Under each corner of a cabinet that both rolls and stands, a plate joins the frame to a levelling foot and a castor. Left and right corners are mirror images. 240 plates a year.

Datum: the frame's outer corner, x along the cabinet, y across, in mm.
- The corner post covers x 0 to 80, y 0 to 40. It has M8 threads up its end at (20, 20) and (60, 20).
- A rail covers x 0 to 40 from y 40 on, with a slot for M8 nuts along x = 20.
- The foot is an M16 rod at (40, 20).
- The castor's top plate is 60 square, centred on (100, 75), with M6 screws on a 46 square. It is 68 tall, and its wheel trails by 14.

The frame stands 105 above the floor, and the castors must then hang at least 15 clear. On an uneven floor one castor carries 770 N. Nothing may stick out past the frame.

One plate has to serve both hands. I make it flat and countersink the two post screws from both faces, so it is simply turned over. That needs thickness: each countersink is 4.6 mm deep, and in 15 mm they leave 5.8 mm of straight hole between them. The same 15 mm gives the M16 rod almost one diameter of thread and leaves the castors 105 − 15 − 68 = 22 mm clear.

The plate is 135 x 150 mm, enough to carry the whole castor plate and a third M8 screw into the rail at (20, 125). The castor's wheel can stand 60 + 14 = 74 mm out from the rail's edge: 770 N · 74 mm over a section of about 134 x 15 mm gives 57,000/5,025 = 11 MPa.

It is sawn from 6061-T6 flat bar and drilled and tapped in a jig, which keeps the hole pattern true to the profile's threads. Tumbling takes off the burrs.

CAD program (FreeCAD, mm):

```python
"""Foot plate."""

import FreeCAD as App
import Part
from FreeCAD import Vector

CLEAR = {3: 3.4, 4: 4.5, 5: 5.5, 6: 6.6, 8: 9, 10: 11}
LENGTH, WIDTH = 880, 470
BAR = 40
FOOT_PLATE, FOOT_PLATE_T = (135, 150), 15
CASTOR_X = 340
CASTOR_Y = 160
CASTOR_HOLES = 46
PLATE_SCREW_Y = 110


def square_of(x, y=None):
    return [(i * x / 2, j * (y or x) / 2) for i in (-1, 1) for j in (-1, 1)]


COUNTERSINK_8 = 18.2
FOOT_PLATE_SUNK = [(BAR / 2, BAR / 2), (1.5 * BAR, BAR / 2)]  # on both faces, so that one plate serves left and right
FOOT_PLATE_HOLES = [(BAR, BAR / 2, 16), (BAR / 2, WIDTH / 2 - PLATE_SCREW_Y, CLEAR[8])] + [
    (LENGTH / 2 - CASTOR_X + x, WIDTH / 2 - CASTOR_Y + y, 6) for x, y in square_of(CASTOR_HOLES)]


def make_foot_plate():
    plate = Part.makeBox(FOOT_PLATE[0], FOOT_PLATE[1], FOOT_PLATE_T, Vector(0, 0, -FOOT_PLATE_T / 2))
    for x, y, d in FOOT_PLATE_HOLES + [(x, y, CLEAR[8]) for x, y in FOOT_PLATE_SUNK]:
        plate = plate.cut(Part.makeCylinder(d / 2, FOOT_PLATE_T, Vector(x, y, -FOOT_PLATE_T / 2)))
    for side in (1, -1):
        for x, y in FOOT_PLATE_SUNK:
            # a 90 degree countersink is as deep to its tip as its radius
            plate = plate.cut(Part.makeCone(COUNTERSINK_8 / 2, 0, COUNTERSINK_8 / 2,
                                            Vector(x, y, side * FOOT_PLATE_T / 2), Vector(0, 0, -side)))
    return plate


result = make_foot_plate()
Part.show(result)
```
